Two loose covers close the top of our noodle tank, one over each row of three baskets. Cooks lift them out nightly and won't look which is which, so any cover must fit either side and either way round. That makes 400 a year.

From the middle basket's centre: the basket centres are 175 mm apart in line. The covers rest on ledges at both ends, whose inner edges lie 248 out; the nearer end wall is 260 out. Sideways there is 100 each way, to the tank wall on one side and a centre rail on the other. The bowls are 134 wide at most and go down through the cover. A collar of 140 bore is welded under each opening. Foam that boils over should run back in near the tank wall. Expect steam and the odd ladle laid on top.

Fitting either way round means both ends must be alike, so the three 140 mm holes sit symmetrically about the middle. They match the collars and leave 3 mm round a 134 mm bowl.

The cover is 1.2 mm 304, laser-cut and folded. It is 514 mm long, so each end lies 9 mm on its ledge and clears the end wall by 3 mm. At 197 mm wide it has 1.5 mm of play on each side.

Beside the holes only narrow strips of sheet are left to span 496 mm. Each long edge therefore turns down 12 mm as a stiffener. These skirts stop 2 mm short of the ledges, so the cover lies flat.

Foam returns through 53 slots of 16 × 3 mm along each long edge, their centres 15 mm in. With a single row, a cover put in the wrong way round would still fit, but its slots would lie by the centre rail, some 180 mm from the tank wall where the foam should run back. Cooks won't look, so both edges have a row, and one of them always lies next to the wall.

The model, in CadQuery:

```python
"""Right cover. About its middle hole, top face at z = 0. Both ends and both long edges are alike, so that it fits either side and either way round; what boils over runs back through the slots."""

import cadquery as cq

SKIN = 1.2
CORNER = 2 * SKIN + 0.2  # a flange stops this far short of its neighbour's outer face
RETURN = 12
POST_PITCH = 175
POST_YS = [230 + k * POST_PITCH for k in range(3)]
TANK_BACK = 665
COVER_HALF = 98.5
COVER_HOLE = 140
COVER_SLOT, COVER_SLOT_PITCH = (16, 3), 9
COVER_HALF_LENGTH = TANK_BACK - 3 - POST_YS[1]
LEDGE = 12

end, skirt = COVER_HALF_LENGTH, TANK_BACK - LEDGE - 2 - POST_YS[1]
slot_count = int(2 * (end - 20) / COVER_SLOT_PITCH) + 1

inside = (
    cq.Workplane("XY", origin=(0, 0, -RETURN))
    .box(2 * (COVER_HALF - SKIN), 2 * skirt, RETURN - SKIN, centered=(True, True, False))
    .edges("|Y and >Z")
    .fillet(SKIN)
)
folded = (
    cq.Workplane("XY", origin=(0, 0, -RETURN))
    .box(2 * COVER_HALF, 2 * skirt, RETURN, centered=(True, True, False))
    .edges("|Y and >Z")
    .fillet(2 * SKIN)
    .cut(inside)
)
plate = (
    cq.Workplane("XY", origin=(0, 0, -SKIN))
    .box(2 * (COVER_HALF - CORNER), 2 * end, SKIN, centered=(True, True, False))
    .edges("|Z")
    .fillet(2)
)

result = (
    folded.union(plate)
    .faces(">Z")
    .workplane(origin=(0, 0, 0))
    .pushPoints([(0, y - POST_YS[1]) for y in POST_YS])
    .hole(COVER_HOLE)
    .faces(">Z")
    .workplane(origin=(0, 0, 0))
    .rarray(2 * (COVER_HALF - 15), COVER_SLOT_PITCH, 2, slot_count)
    .slot2D(*COVER_SLOT)
    .cutThruAll()
)
```
